Six of these carry a 290 g toy robot over hard indoor floors, so we need 60,000 a year. They should look like an insect's feet rather than car wheels, and weigh little.

The axle is steel, 3.0 mm, and its axis is 17.5 mm above the floor. Measured inward from its outer end, it has a flat 10 mm long, 1.0 mm from the axis, and a round groove 2.4 mm in diameter and 1.4 mm wide, centred at 7.0 mm. The frame begins 17 mm inward. The foot should touch the floor about 20 mm beyond the axle's end; neighbours leave a radius of 20 mm free.

Loads: up to 50 N upward at the floor when cells are pressed in, a brief outward pull of 90 N, and 0.19 N m when a child holds one foot until the fuse trips. The user fits it with a screwdriver.

A half-spherical cup, open outward, gives a foot-like shape and a stiff rim from a thin wall. It is 35 mm across with 1.5 mm of ABS, and rolls on its rounded lip. A hollow collar joins it to a 10.5 mm hub, so no section is thick.

The axle enters a blind D-bore, 3.1 mm wide and 10 mm deep, whose end sets the position. The flat drives the wheel. Past the bore's lead-in, 9 mm of the flat bear, and the groove narrows 1.4 of them. At 0.19 N m, half of the flat bears 190 / ((7.6 x 1.12² + 1.4 x 0.66²) / 2) = 37 MPa, close to what ABS can take. That and the 50 N on the hub need a test.

A 2.5 mm thread-forming screw goes in radially, 3 mm from the hub's inner end, through a block on the hub. Its point stands in the groove and holds the wheel against a pull, and it presses the axle onto the flat. A square pocket cores out the rest of the block. Pocket and screw hole face the same way, so one side core makes both.

The model, in build123d:

```python
"""Cup wheel. Its axis is z, from the hub's inner end at z = 0 outward; the axle's outer end lies at z = 10, and the hub screw comes from +x."""

from math import hypot, sqrt
from build123d import *

DRAFT = 0.6
LEAD_IN = 0.3
BLEND = 0.5  # half the radius between collar and cup; the hub's root is sharp
PILOT_D = 2.0  # cored hole for a 2.5 mm thread-forming screw
WHEEL_R = 17.5
WHEEL_L = 30.0
CUP_LIP = WHEEL_L - 0.6  # the lip is rounded from here
CUP_CENTRE = WHEEL_L + 0.3  # of the cup's sphere
CUP_WALL = 1.5
COLLAR_D = 13.5
HUB_D = 6.4
HUB_L = 10.5
HUB_BORE_D = 3.1  # a D-bore
HUB_BORE_L = 10.0
LUG_W = 5.6  # the block that takes the hub screw
LUG_TOP = 6.8  # the screw hole's cutter starts here; the block ends at 6.2, below the cutter's lead-in
LUG_POCKET = 2.8  # square coring behind the screw
LUG_POCKET_AT = 7.6
HUB_SCREW_AT = 3.0
AXLE_D = 3.0
FLAT_AT = 1.0  # from the axis: a D-shaft of 3 x 2.5 drives the wheel


def cross_plane(x, y, z, side=1):
    """Plane square to the part's x axis: its own z looks along +x and its own x along +z; side -1 mirrors it."""
    return Plane((side * x, y, z), x_dir=(0, 0, 1), z_dir=(side, 0, 0))


def bore(d, mouth, end, blind=False):
    """Cutter for a bore on the z axis with a lead-in at its mouth, and at its end if it goes through."""
    lead = LEAD_IN if end > mouth else -LEAD_IN
    far = [(d / 2, end)] if blind else [(d / 2, end - lead), (d / 2 + LEAD_IN, end)]
    with BuildPart() as cutter:
        with BuildSketch(Plane.XZ):
            Polygon((0, mouth), (d / 2 + LEAD_IN, mouth), (d / 2, mouth + lead), *far, (0, end), align=None)
        revolve(axis=Axis.Z)
    return cutter.part


def lug_pocket():
    """Square coring of the hub's block, open toward +x."""
    with BuildPart() as pocket:
        with BuildSketch(Plane.YZ.offset(LUG_TOP + 1)):
            with Locations((0, LUG_POCKET_AT)):
                Rectangle(LUG_POCKET, LUG_POCKET)
        extrude(amount=HUB_D / 2 - LUG_TOP - 1.4, taper=1)
    return pocket.part


def lug_pilot():
    """Cored hole for the hub screw, from +x into the bore."""
    return cross_plane(0, 0, HUB_SCREW_AT).location * bore(PILOT_D, LUG_TOP, 0, blind=True)


def hub_bore():
    """Cutter for the hub's D-bore. The screw presses the axle against the flat, which has a lead-in of its own."""
    flat = -FLAT_AT - (HUB_BORE_D - AXLE_D) / 2
    with BuildPart() as cutter:
        add(bore(HUB_BORE_D, 0, HUB_BORE_L, blind=True))
        with BuildSketch(Plane.XZ):
            Polygon((flat - 1, 0), (flat, 1), (flat, HUB_BORE_L), (flat - 1, HUB_BORE_L), align=None)
        extrude(amount=HUB_BORE_D, both=True, mode=Mode.SUBTRACT)
    return cutter.part


inner_r, collar_r = WHEEL_R - CUP_WALL, COLLAR_D / 2
socket_r, floor = collar_r - CUP_WALL, HUB_L + CUP_WALL
outside, inside = (hypot(r, CUP_CENTRE - CUP_LIP) for r in (WHEEL_R, inner_r))
neck, socket = (collar_r, CUP_CENTRE - sqrt(outside**2 - collar_r**2)), (socket_r, CUP_CENTRE - sqrt(inside**2 - socket_r**2))
with BuildPart() as wheel:
    with BuildSketch(Plane.XZ) as section:
        with BuildLine():
            Polyline((0, 0), (HUB_D / 2 - 0.2, 0), (HUB_D / 2, HUB_L), (collar_r - 0.1, HUB_L), neck)
            RadiusArc(neck, (WHEEL_R, CUP_LIP), -outside)
            ThreePointArc((WHEEL_R, CUP_LIP), (WHEEL_R - CUP_WALL / 2, WHEEL_L), (inner_r, CUP_LIP))
            RadiusArc((inner_r, CUP_LIP), socket, inside)
            Polyline(socket, (socket_r - 0.1, floor), (0, floor), (0, 0))
        make_face()
        fillet(section.vertices().filter_by(lambda v: abs(v.Y - HUB_L) < 0.01 and v.X > HUB_D / 2 + 1), 0.6)
        fillet(section.vertices().sort_by_distance((*neck, 0))[0], 2 * BLEND)
    revolve(axis=Axis.Z)
    with BuildSketch(Plane.XY.offset(HUB_L)):
        with Locations((LUG_TOP / 2 - 0.3, 0)):
            RectangleRounded(LUG_TOP - 0.6, LUG_W, 0.6)
    extrude(amount=-HUB_L, taper=DRAFT)
    add(hub_bore(), mode=Mode.SUBTRACT)
    add(lug_pocket(), mode=Mode.SUBTRACT)
    add(lug_pilot(), mode=Mode.SUBTRACT)

result = wheel.part
```
